The plasma in our deposition tool burns in an upright ceramic tube, 65 mm outside. We need the coil that drives it with 300 W at 13.56 MHz; 20 a year.

Heights are from the underside of the metal box round the tube, and x and y from the tube's axis. Inside, the box is clear to 87 mm from the axis in x, 88 in y, and from 18 to 200 in height. The tube is lowered through the coil after the coil is fitted.

Both leads leave through the left wall, parallel to x, in PTFE bushes that grip a 6 mm round: one at y = -39, height 70, the other at y = 39, height 133. They run straight to x = -130. Outside the wall, each takes a 12 mm wide clamp for the current and a push-in water elbow, 13 mm deep.

Cooling water flows at 1 l/min. The matching unit's series capacitor covers 50 to 500 pF.

One piece of tube can carry both the current and the water, so the coil is soft copper tube, 6 mm outside with a 1 mm wall. It is wound on a mandrel with no joint inside the box. Even if all 300 W ended in the water, it would warm by 300 / (0.0167 × 4186) = 4.3 K.

The coil has 4.5 turns. The half turn brings both leads out toward the same wall, 78 mm apart in y. By Wheeler's formula, 4.5 turns of 39 mm radius over 63 mm give about 1.2 µH, and the straight leads add 0.2: together 119 ohm at 13.56 MHz. About 110 pF cancels most of that, as the match needs, and is well inside the capacitor's range.

The mean diameter of 78 mm leaves 3.5 mm round the ceramic, enough to lower the tube through. A pitch of 14 mm leaves 8 mm of air between turns against flashover.

At this frequency the current keeps to the outer 0.02 mm or so of the copper. The surface therefore counts most, and must stay smooth and clean.

The part in FreeCAD (millimetres):

```python
"""Coil. The origin is on the tube's axis, at height 70 over the underside of the box.
The leads run toward -y here; a turn of -90 degrees about z points them to the left wall, toward -x."""

import math

import FreeCAD as App
import Part
from FreeCAD import Vector

BACK = Vector(0, 1, 0)
FRONT = Vector(0, -1, 0)
COIL_D = 78
COIL_PITCH = 14
COIL_TURNS = 4.5
COIL_TUBE = 6
COIL_WALL = 1
COIL_LEAD = 130


def blend_curve(start, end, start_tangent, end_tangent):
    curve = Part.BSplineCurve()
    curve.interpolate(
        Points=[start, end],
        InitialTangent=start_tangent,
        FinalTangent=end_tangent,
    )
    return curve.toShape()


r, rise, blend = COIL_D / 2, COIL_PITCH * COIL_TURNS, 6

turns = Part.makeHelix(COIL_PITCH, rise, r)
turns_in = Vector(0, 2 * math.pi * r, COIL_PITCH).normalize()
turns_out = Vector(0, -2 * math.pi * r, COIL_PITCH).normalize()

path = Part.Wire([
    Part.makeLine(Vector(r, -COIL_LEAD, 0), Vector(r, -blend, 0)),
    blend_curve(Vector(r, -blend, 0), Vector(r, 0, 0), BACK, turns_in),
    turns.Edges[0],
    blend_curve(Vector(-r, 0, rise), Vector(-r, -blend, rise), turns_out, FRONT),
    Part.makeLine(Vector(-r, -blend, rise), Vector(-r, -COIL_LEAD, rise)),
])


def sweep_circle(radius):
    profile = Part.Wire([Part.makeCircle(radius, Vector(r, -COIL_LEAD, 0), BACK)])
    return path.makePipeShell([profile], True, False)


coil = sweep_circle(COIL_TUBE / 2).cut(sweep_circle(COIL_TUBE / 2 - COIL_WALL))

result = coil
Part.show(result)
```
